Between the cutting space of a small router and its electrics bay stands a 12 mm plastic wall with an oblong port, 28 by 24 mm with 9 mm corner radii. One round motor cable, 5 mm in diameter, passes through the centre of the port and doesn't move in use. The port has to be shut against wood chips and dust round that cable. The closure may use the wall's full depth but must not stand out on the bay side, where wiring lies, and it should come out by hand for service. There are no loads beyond handling. 300 a year.

Nothing loads this closure, so a plug of soft rubber that holds itself is enough. I cut it from 5 mm sheet with a die, outline and hole in one stroke.

It is 0.8 mm larger than the port all round, 29.6 by 25.6 mm with 9.8 mm corners. That squeezes it by about 6%, enough to stay put and still pull out by hand. At 5 mm thick it sits flush with the bay side and uses less than half of the wall's depth.

The 5 mm hole fits the cable without a gap. It has no slit that could open to dust, so the cable is threaded through before its plug goes on.

CAD program (build123d, mm):

```python
"""Port seal. Shuts the cable port against chips, round the X motor's cable"""

from build123d import *

RIGHT, LEFT, BACK, FRONT, UP, DOWN = (Vector(v) for v in ((1, 0, 0), (-1, 0, 0), (0, 1, 0), (0, -1, 0), (0, 0, 1), (0, 0, -1)))
CUT = Mode.SUBTRACT


def pair(middle, half):
    return [middle - half, middle + half]


PANEL = 12
WALL_Y = 274
BAY_Y = WALL_Y + PANEL
CABLE_PORT, PORT_SIZE, PORT_R = (173, 228), (28, 24), 9
SEAL_T, SEAL_GRIP, SEAL_HOLE = 5, 0.8, 5


def outline(*corners):
    """A sketch through corners (u, v) or (u, v, radius)."""
    with BuildSketch() as sketch:
        with BuildLine():
            Polyline(*[c[:2] for c in corners], close=True)
        make_face()
        for u, v, *radius in corners:
            if radius and radius[0]:
                fillet(sketch.vertices().sort_by_distance((u, v, 0))[0], radius[0])
    return sketch.sketch


def oblong(u, v, radius=0):
    return outline((u[0], v[0], radius), (u[1], v[0], radius), (u[1], v[1], radius), (u[0], v[1], radius))


def along_y(sketch, y, thickness, mode=Mode.ADD):
    extrude(Plane.XZ.offset(-y) * sketch, thickness, dir=BACK, mode=mode)


def rounds(seats, way, d, start, end, mode=Mode.ADD):
    """A cylinder at each seat, from start to end along way."""
    with Locations(*[Plane(Vector(s) + way * (start + end) / 2, z_dir=way) for s in seats]):
        Cylinder(d / 2, abs(end - start), mode=mode)


def cable_port(grip=0):
    return oblong(*[pair(middle, size / 2 + grip) for middle, size in zip(CABLE_PORT, PORT_SIZE)], PORT_R + grip)


with BuildPart() as seal:
    along_y(cable_port(SEAL_GRIP), BAY_Y - SEAL_T, SEAL_T)
    rounds([(CABLE_PORT[0], BAY_Y, CABLE_PORT[1])], FRONT, SEAL_HOLE, 0, SEAL_T, CUT)

result = seal.part
```
